We need the foot of a small camera head. It stands on a robot's deck and holds a servo's cross-shaped horn still while the servo turns above it. Datum: the pan axis at deck level, x to the rear.

Deck: four 2 mm screws, heads 3.8 mm, on 31 (x) by 27 mm, centred at x = 4.3. The pad is 45 x 40 mm.

Horn: flat face at 3.2 mm height, 1.4 mm thick. The arms along x reach 9.6 mm, 7 mm wide at the middle and 5 at the tip; the cross arms reach 8.4 mm and are 4 wide. Each arm has a hole for a 1.4 mm screw at 6.6 mm radius (heads 2.7 mm wide, 1.2 high). A centre screw with a 3.8 mm head is driven from below.

The servo's nose sweeps 9.05 mm radius down to 7.6 mm height; its case starts at 11.6. Loose leads lie around the foot and must stay off the horn.

Torque 0.16 N m, tipping 0.27 N m, indoors, 50,000 a year.

The horn has to be held against 0.16 N m with screws that don't touch the deck. I mould the foot in PA6, with every hole and pocket along the pan axis, so the tool opens straight.

The plate is 37 x 33 x 3 mm, with deck screws in 4.0 mm counterbores that leave 1.7 mm under the heads. The horn lies between ribs 2.8 mm high with 0.1 mm of play. Four screws from below share the torque: 0.16 / (4 x 0.0066) = 6 N each. Tipping pulls one screw with at most 0.27 / (0.0066 + 0.0084) = 18 N. The floor under the horn is 1.6 mm thick, and the recess below it is 1.6 mm deep, so the 1.2 mm heads stay off the deck. A 4.6 mm hole lets the centre screw and its driver through.

A collar 23.2 mm across keeps the leads off the horn. Its bore clears the servo's nose by over 1 mm, and its top at 11 mm stays 0.6 mm under the case.

CAD program (FreeCAD, mm):

```python
"""Base."""

import math
import FreeCAD as App
import Part
from FreeCAD import Vector

HUB_D = 6.9
HORN_BORE = 4.6
HORN_FIRST = 4.6
HORN_STEP = 2.0
HORN_HOLES = [HORN_FIRST + k * HORN_STEP for k in range(5)]
CROSS_LONG, CROSS_LONG_W, CROSS_SHORT, CROSS_SHORT_W = 9.6, 5.0, 8.4, 4.0
HORN_PLAY = 0.1
BASE_L, BASE_W, BASE_T, BASE_R, BASE_OFFSET = 37, 33, 3, 2.8, 4.3
BASE_HOLES, BASE_HOLE, BASE_BORE, BASE_BORE_DEPTH = (31, 27), 2.4, 4.0, 1.3
BASE_WALL = 1.6  # the horn's seat is cored out from below for the screw heads
COLLAR_D, COLLAR_WALL, COLLAR_TOP = 23.2, 1.3, 11
SEAT_Z, SEAT_RIB, SEAT_RIB_H = 3.2, 1.1, 2.8
CROSS_SCREWS = [(HORN_HOLES[1] * a, HORN_HOLES[1] * b) for a, b in ((1, 0), (0, 1), (-1, 0), (0, -1))]
HORN_SCREW = (1.4, 4)
CLEAR = 0.2


def base_outline(inset, z):
    """The base's rounded rectangle, drawn in by inset, at height z."""
    x, y, r = BASE_L / 2 - inset, BASE_W / 2 - inset, BASE_R - inset
    corners = [(x - r, y - r, 0), (r - x, y - r, 90), (r - x, r - y, 180), (x - r, r - y, 270)]
    arcs = []
    for cx, cy, start in corners:
        angles = [math.radians(start + a) for a in (0, 45, 90)]
        arcs.append([Vector(BASE_OFFSET + cx + r * math.cos(a), cy + r * math.sin(a), z) for a in angles])
    edges = []
    for k, points in enumerate(arcs):
        edges.append(Part.Arc(*points).toShape())
        edges.append(Part.LineSegment(points[2], arcs[(k + 1) % 4][0]).toShape())
    return Part.Wire(edges)


def cross_prism(grow=0.0, reach=0.0):
    """The cross horn, as high as the ribs; with reach, its arms run on as the pocket's channels."""
    root, tip, far = HUB_D / 2 + 0.05 + grow, CROSS_LONG_W / 2 + grow, CROSS_LONG + reach
    tip -= (root - tip) * reach / CROSS_LONG
    side, end = CROSS_SHORT_W / 2 + grow, CROSS_SHORT + 2 * reach
    neck = root - (root - tip) * side / far  # where the long arms meet the short ones
    points = [
        (far, -tip), (far, tip), (side, neck), (side, end), (-side, end), (-side, neck),
        (-far, tip), (-far, -tip), (-side, -neck), (-side, -end), (side, -end), (side, -neck),
    ]
    wire = Part.makePolygon([Vector(x, y, SEAT_Z) for x, y in points + points[:1]])
    prism = Part.Face(wire).extrude(Vector(0, 0, SEAT_RIB_H))
    corners = [
        e for e in prism.Edges
        if abs(e.CenterOfMass.z - SEAT_Z - SEAT_RIB_H / 2) < 0.01
        and 2 < math.hypot(e.CenterOfMass.x, e.CenterOfMass.y) < CROSS_SHORT - 2
    ]
    return prism.makeFillet(2 - grow, corners)


bore = COLLAR_D / 2 - COLLAR_WALL
holes = [(BASE_OFFSET + a * BASE_HOLES[0] / 2, b * BASE_HOLES[1] / 2) for a in (-1, 1) for b in (-1, 1)]

base = Part.makeLoft([base_outline(0, 0), base_outline(BASE_T * math.tan(math.radians(2)), BASE_T)], True, True)
base = base.makeFillet(0.6, [e for e in base.Edges if e.BoundBox.ZMin > BASE_T - 0.01])

height = COLLAR_TOP - BASE_T
collar = Part.makeCone(
    COLLAR_D / 2, COLLAR_D / 2 - height * math.tan(math.radians(1)), height, Vector(0, 0, BASE_T)
)
base = base.fuse(collar).removeSplitter()
base = base.makeFillet(0.5, [
    e for e in base.Edges
    if isinstance(e.Curve, Part.Circle) and e.Curve.Radius > bore and e.Curve.Center.z < COLLAR_TOP - 1
])

depth = COLLAR_TOP - SEAT_Z
base = base.cut(Part.makeCone(
    bore + 0.1 - depth * math.tan(math.radians(1)), bore + 0.1, depth, Vector(0, 0, SEAT_Z)
))

# ribs round the cross horn
ribs = cross_prism(HORN_PLAY + SEAT_RIB, 3).cut(cross_prism(HORN_PLAY, 4))
ribs = ribs.common(Part.makeCylinder(bore + COLLAR_WALL / 2, SEAT_RIB_H, Vector(0, 0, SEAT_Z)))
base = base.fuse(ribs).removeSplitter()

base = base.cut(Part.makeCylinder(bore - 1, SEAT_Z - BASE_WALL))
for x, y in holes:
    base = base.cut(Part.makeCylinder(BASE_HOLE / 2, BASE_T, Vector(x, y, 0)))
    base = base.cut(Part.makeCylinder(BASE_BORE / 2, BASE_BORE_DEPTH, Vector(x, y, BASE_T - BASE_BORE_DEPTH)))
base = base.cut(Part.makeCylinder(HORN_BORE / 2, SEAT_Z))  # the driver's way to the centre screw
for x, y in CROSS_SCREWS:
    base = base.cut(Part.makeCylinder((HORN_SCREW[0] + CLEAR) / 2, SEAT_Z, Vector(x, y, 0)))

result = base.removeSplitter()
Part.show(result)
```
